Each air cylinder needs its type and pressure limit readable from above for as long as it is in service. The place for it is a flat strip on the hard-anodised top, 85 mm long and 28 mm wide, between a switch groove and the body's edge. Threaded holes and screws stay clear of this strip.

Fitters wipe the cylinder with oily rags, and paper dust rubs over it, at 5 to 50 °C. The marking must stay legible and keep out of the way of switches that slide into the groove. Order quantity is 2,000 a year, with the text varying by batch.

Text that changes by batch suits a printed label better than a marking tool. Polyester film stands oil and wiping where paper would not, so it is white self-adhesive PET, cut on a steel-rule die.

At 56.5 × 19.5 mm it leaves more than 8 mm of the strip's width free, so it can be stuck on by hand without covering the groove or hanging over the edge. The corners have a 1.5 mm radius, because a sharp corner is where a rag starts to lift a label. The film is 0.15 mm thick and adds nothing that matters to the height.

The part in build123d (millimetres):

```python
"""Label."""

from build123d import *

LABEL_L = 56.5
LABEL_W = 19.5
LABEL_T = 0.15
LABEL_R = 1.5

with BuildPart() as label:
    with BuildSketch():
        RectangleRounded(LABEL_L, LABEL_W, LABEL_R)
    extrude(amount=LABEL_T)

result = label.part
```
